Inside the left wall of a benchtop machine's sheet base, a ledge must carry one side of a sliding electrics tray: 45 N, spread over its length. Measure x inward from the wall's inner face, y from the machine's front and z up from the wall's lower edge, in mm. The tray's underside runs at z 1.5 and its edge at x 55.5, and a 5 mm shoulder screw with M4 thread must hold its front at (77.5, 20); M4 screws come through the wall at z 14, y 130, 350, 660 and 800; M8 foot studs pass up at (35.5, 70) and (35.5, 855) into 36 mm long pads whose undersides lie at z 1.5; a 25 mm wide cable duct, 660 long, stands centred on (23.5, 455). The front wall's inner face is at y 1.5, with a 23.5 mm corner radius, and the rear panel's at y 908.5. Sixty are needed a year, for dry indoor use.

The ledge has to fill exactly the 1.5 mm between the wall's lower edge and the foot pads, so 1.5 mm sheet fits without packing, and each foot clamps it against its pad. Galvanised steel is laser-cut and bent once, and needs no coat afterwards.

A flat strip between the feet would sag about 10 mm under 45 N, even with its ends clamped. The outer edge is therefore turned up 23 mm against the wall, where four M4 screws hold it. This flange runs only from y 105 to 820, clear of both foot pads.

The flat reaches 88.5 mm inward, which puts 33 mm of it under the tray. Its front outer corner has a 25 mm radius to follow the wall. The wall screws and the shoulder screw find clinch nuts in 5.4 mm holes, since 1.5 mm is too thin for an M4 thread. The feet pass through 9 mm holes.

The part in FreeCAD (millimetres):

```python
"""Left sill. The origin lies on the floor, under the middle of the machine's front: the wall's inner face is at x -373.5, its lower edge at z 15."""

import FreeCAD as App
import Part
from FreeCAD import Vector


def grid(us, vs):
    return [(u, v) for u in us for v in vs]


CLEAR = {2.5: 2.9, 3: 3.4, 4: 4.5, 5: 5.5, 6: 6.6, 8: 9}
CLINCH = {3: (4.2, 6.3, 1.5), 4: (5.4, 7.9, 2)}  # hole, body, height
SHEET = 1.5  # everything that is bent, but for the tray
BASE_HALF, BASE_DEPTH, BASE_R = 375, 910, 25
BASE_Z = (15, 173)
INSIDE = BASE_HALF - SHEET
SILL_EDGE, SILL_TOP = 285, BASE_Z[0] + SHEET
TRAY_PEGS = grid((-296, 296), [20])
FEET = grid((-338, 338), (70, 855))
SILL_SCREWS = grid((130, 350, 660, 800), [29])  # y, z


def prism(points, way):
    """Extrudes the face between the points."""
    return Part.Face(Part.makePolygon(points + points[:1])).extrude(way)


def fillet(shape, radius, middles):
    """Rounds the edges that have their middles at the given points."""
    edges = [e for e in shape.Edges if any(e.CenterOfMass.distanceToPoint(m) < 0.01 for m in middles)]
    return shape.makeFillet(radius, edges)


def sill(side):
    """An angle along a side wall, on which the tray slides."""
    z, free, edge = SILL_TOP - SHEET / 2, side * SILL_EDGE, side * (INSIDE - 3 * SHEET)
    front, back = 2, BASE_DEPTH - 2
    corners = [(free, front), (edge, front), (edge, back), (free, back)]
    plate = prism([Vector(u, v, BASE_Z[0]) for u, v in corners], Vector(0, 0, SHEET))
    plate = fillet(plate, BASE_R, [Vector(edge, front, z)])
    plate = fillet(plate, 3, [Vector(free, front, z), Vector(edge, back, z), Vector(free, back, z)])

    # the bent sheet, with the inside radius SHEET
    outer, inner = side * INSIDE, side * (INSIDE - SHEET)
    start, end = 105, 820
    section = [(free, BASE_Z[0]), (outer, BASE_Z[0]), (outer, 38), (inner, 38), (inner, SILL_TOP), (free, SILL_TOP)]
    angle = prism([Vector(u, start, v) for u, v in section], Vector(0, end - start, 0))
    middle = (start + end) / 2
    angle = fillet(angle, 2 * SHEET, [Vector(outer, middle, BASE_Z[0])])
    angle = fillet(angle, SHEET, [Vector(inner, middle, SILL_TOP)])

    holes = [Part.makeCylinder(CLINCH[4][0] / 2, SHEET, Vector(min(outer, inner), v, w), Vector(1, 0, 0)) for v, w in SILL_SCREWS]
    holes.append(Part.makeCylinder(CLINCH[4][0] / 2, SHEET, Vector(*TRAY_PEGS[side > 0], BASE_Z[0])))
    holes += [Part.makeCylinder(CLEAR[8] / 2, SHEET, Vector(*p, BASE_Z[0])) for p in FEET if p[0] * side > 0]
    return plate.fuse(angle).removeSplitter().cut(holes)


result = sill(-1)
Part.show(result)
```
